A toothed belt drives one of two levelling plates inside a closed arm. A sprung idler presses on the belt's slack side, and this part carries the idler. 100 a year.

Datum: the idler's axis at mid travel, and the pocket's floor.
- The pocket is 24.2 mm wide with corners of 6.7 mm radius. It reaches from 41.5 mm behind the axis to 14 mm ahead; a cover closes it 31 mm above the floor.
- From 23.5 mm behind the axis forward, the pocket's walls are only 10.5 mm high. Above them it opens into the belt's room, which is wide enough for the idler.
- Travel is 3 mm either way, ended by the pocket.
- The idler is 30 mm across and 15 mm wide. Its middle is at belt height, 19 mm up.
- Its stud has an M6 thread 6 mm long. The stud's seat is 11 mm below the idler's middle.
- The spring is 10 mm across and pushes forward with 35 N at 19 mm length. It bears on the pocket's rear end.
- The machine shakes, and some cement dust gets in.

The slider must move freely but not tip, or the belt would climb off the idler. So the spring pushes at the belt's height. Down in the base, 15 mm lower, its 35 N would tilt the slider with 0.5 N m.

This gives an L-shaped block, milled from aluminium. The base is 8 mm thick, which puts the stud's seat 11 mm below the idler's middle. It has an M6 thread right through. Behind the idler the block rises to 30.8 mm, 0.2 mm under the cover, which keeps it down. The step is 19 mm behind the axis and clears the idler by 4 mm.

The spring sits in a 10.5 mm hole, 16 mm deep. With 3 mm of gap behind the slider that makes its 19 mm length, and 3.5 mm of metal remains in front of it.

The plan is 49.5 x 24 mm, which leaves 0.1 mm on each side and the 3 mm of travel at each end. Its corners have the pocket's radius.

CAD program (CadQuery, mm):

```python
"""Tensioner slider. Runs in the arm's pocket, under the cover. The spring pushes it at the belt's height."""

import cadquery as cq

PULLEY_W = 15
HEAD_HUB = 1
ARM_H = 38
ARM_LOW = 108
ARM_TOP = ARM_LOW + ARM_H
POCKET_FLOOR = 125.5
TENSIONER_Z = 115
TENSIONER_TRAVEL = 3
SLIDER_W, SLIDER_BASE, SLIDER_NOSE, SLIDER_STEP, SLIDER_TAIL, SLIDER_CORNER, SLIDER_PLAY = 24, 8, 11, -19, -38.5, 6.7, 0.2
SPRING_D = 10
SPRING_L = 19
HEAD_BELT_Z = POCKET_FLOOR + HEAD_HUB + PULLEY_W / 2

top = ARM_TOP - TENSIONER_Z - SLIDER_PLAY

step = (
    cq.Workplane("XY", origin=(SLIDER_STEP, 0, SLIDER_BASE))
    .box(SLIDER_NOSE - SLIDER_STEP, SLIDER_W, top - SLIDER_BASE, centered=(False, True, False))
)
spring_bore = (
    cq.Workplane("YZ", origin=(SLIDER_TAIL, 0, HEAD_BELT_Z - TENSIONER_Z))
    .circle((SPRING_D + 0.5) / 2)
    .extrude(SPRING_L - TENSIONER_TRAVEL)
)

slider = (
    cq.Workplane("XY", origin=(SLIDER_TAIL, 0, 0))
    .box(SLIDER_NOSE - SLIDER_TAIL, SLIDER_W, top, centered=(False, True, False))
    .edges("|Z")
    .fillet(SLIDER_CORNER)
    .cut(step)
    .faces("<Z")
    .workplane(origin=(0, 0, 0))
    .hole(6)
    .cut(spring_bore)
)

result = slider
```
